A headboard is made of three separate horizontal boards, held at their ends by posts 1,500 mm apart. Your part joins them at mid-width, behind, so that a person leaning on one board is carried by all three. The boards' backs are level. Each takes an M8 bolt from behind on the vertical centre line: one at the middle, one 140 mm above and one 140 mm below. A horizontal brace, bolted to the lower board, crosses 205 mm below the middle bolt, so stop short of it. A shelf is bolted to the upper board. Brace and shelf make the outer boards much stiffer than the middle one, so assume 250 N on the middle board, with half passed to each outer board. It is out of sight in a dry room, but hands will touch it during assembly. 20,000 a year.

Each outer board takes 125 N at 140 mm, so the bending moment at the middle bolt is 17.5 Nm, right where the hole is. A 20 x 3 mm flat bar with a 9 mm hole would see about 1,060 MPa there.

A 20 x 10 x 1.5 mm steel tube brings that down to about 155 MPa, inside S235's yield of 235 MPa, and stands only 10 mm off the boards. It is 320 mm long, 20 mm past each outer hole, and ends 45 mm above the brace.

Three 9 mm holes go through both walls. The work is a saw cut, jig drilling and powder coating, with no press tool of its own. The open ends take bought plugs, so no cut edge is left to scratch a hand.

The part in FreeCAD (millimetres):

```python
"""Tie strip, drawn lying down: x is the height from the middle bolt, and z points away from the boards."""

import FreeCAD as App
import Part
from FreeCAD import Vector

HOLE = 9
TUBE_R = 3
WALL = 1.5
BOARD_PITCH = 140
BOARD_ROWS = (-BOARD_PITCH, 0, BOARD_PITCH)
TIE_W = 20
TIE_T = 10
TIE_L = 320


def rounded_bar(width, thickness, radius):
    bar = Part.makeBox(TIE_L, width, thickness, Vector(-TIE_L / 2, -width / 2, -thickness / 2))
    long_edges = [e for e in bar.Edges if e.BoundBox.XLength > TIE_L / 2]
    return bar.makeFillet(radius, long_edges)


bore = rounded_bar(TIE_W - 2 * WALL, TIE_T - 2 * WALL, TUBE_R - WALL)
tube = rounded_bar(TIE_W, TIE_T, TUBE_R).cut(bore)

holes = [Part.makeCylinder(HOLE / 2, 2 * TIE_T, Vector(x, 0, -TIE_T)) for x in BOARD_ROWS]

result = tube.cut(holes)
Part.show(result)
```
